- Top and bottom of a small box for dry rooms; 400 a year.
- Datum: the plate's middle.
- Back: a 3 mm wooden wall, inside face 24 mm behind the datum. Its edge has ten open notches, 8 mm wide at 16 mm pitch, centred and 3.5 mm deep. The plate joins it permanently, at right angles.
- Ends: the wall's flexible parts wrap 180° at 24 mm inside radius, about centres 80 mm left and right.
- Front: two 3 mm doors, inside faces 24 mm forward, meet at a 1 mm seam. Each has an edge notch, 5 mm deep, 8.5 to 18 mm off the middle.
- The plate must hold the doors shut. Each pulls away from the middle with 3 N and springs forward with 0.7 N. Opening may take 10 N at most; wood friction is about 0.4.
- Loads: 5 N of contents; a 30 N squeeze at the front edge.

Everything this plate does can be cut into one outline, so it is laser-cut from 3 mm plywood, which fits the 3.5 mm notches with 0.5 mm to spare. The half-round ends follow the 24 mm wrap and carry the flexible wall.

Ten fingers, 8.08 mm wide, press into the 8 mm notches and hold the plate while PVA glue sets. They are 4 mm long and end 1 mm proud of the wall.

Two tabs, 7.5 mm wide and 5 mm long, catch the doors. On a plain flank, friction would hold only 3 × 0.4 = 1.2 N. So the flank toward the middle has a seat 0.3 mm deep and as long as the door is thick, ending in a ramp at 40° to the opening pull. The door leaves it at about 3 × tan(40° + 22°) − 0.7 = 5 N, half the limit. A 0.3 mm chamfer at the tip leads the door on.

The part in FreeCAD (millimetres):

```python
"""Side plate."""

from math import radians, tan
import FreeCAD as App
import Part
from FreeCAD import Vector

T = 3  # sheet, as gauged for each batch: the wall's flexible parts and notches, and the seats in the tabs, follow it
RADIUS = 24  # round ends of the plates, and the inside of a shut hinge
STRAIGHT = 160  # between the centres of the round ends
FINGERS, FINGER_PITCH, FINGER_W, FINGER_L = 10, 16, 8, 4
FINGER_GRIP = 0.08  # a finger is this much wider than its notch, and holds the plate while the glue sets
TAB_W, TAB_L = 7.5, 5
SEAT, SEAT_ANGLE = 0.3, 40  # an ear settles this far into its tab's flank, and rides out up a ramp at about 5 N
TAB_LEAD = 0.3  # chamfer that leads the ear on to the tab
SEAM = 1  # between the shut doors
EAR = 8  # from a door's free edge to its notches
TAB_AT = SEAM / 2 + EAR  # from the middle of the plate to where an ear bears on its tab

ramp = SEAT / tan(radians(SEAT_ANGLE))

# catch tabs
origin = Vector(TAB_AT - SEAT, -RADIUS, 0)
outline = [
    origin + Vector(x, y, 0)
    for x, y in [
        (SEAT, 0),
        (SEAT, -T),
        (0, -T - ramp),
        (0, -TAB_L + TAB_LEAD),
        (TAB_LEAD, -TAB_L),
        (TAB_W, -TAB_L),
        (TAB_W, 0),
    ]
]
tab = Part.Face(Part.makePolygon(outline + outline[:1])).extrude(Vector(0, 0, T))

# fingers
width = FINGER_W + FINGER_GRIP
fingers = [
    Part.makeBox(
        width, FINGER_L, T,
        Vector((i - (FINGERS - 1) / 2) * FINGER_PITCH - width / 2, RADIUS, 0),
    )
    for i in range(FINGERS)
]

x = STRAIGHT / 2
plate = Part.Face(Part.Wire([
    Part.LineSegment(Vector(-x, -RADIUS, 0), Vector(x, -RADIUS, 0)).toShape(),
    Part.Arc(Vector(x, -RADIUS, 0), Vector(x + RADIUS, 0, 0), Vector(x, RADIUS, 0)).toShape(),
    Part.LineSegment(Vector(x, RADIUS, 0), Vector(-x, RADIUS, 0)).toShape(),
    Part.Arc(Vector(-x, RADIUS, 0), Vector(-x - RADIUS, 0, 0), Vector(-x, -RADIUS, 0)).toShape(),
])).extrude(Vector(0, 0, T))

result = plate.multiFuse(
    [tab, tab.mirror(Vector(0, 0, 0), Vector(1, 0, 0))] + fingers
).removeSplitter()
Part.show(result)
```
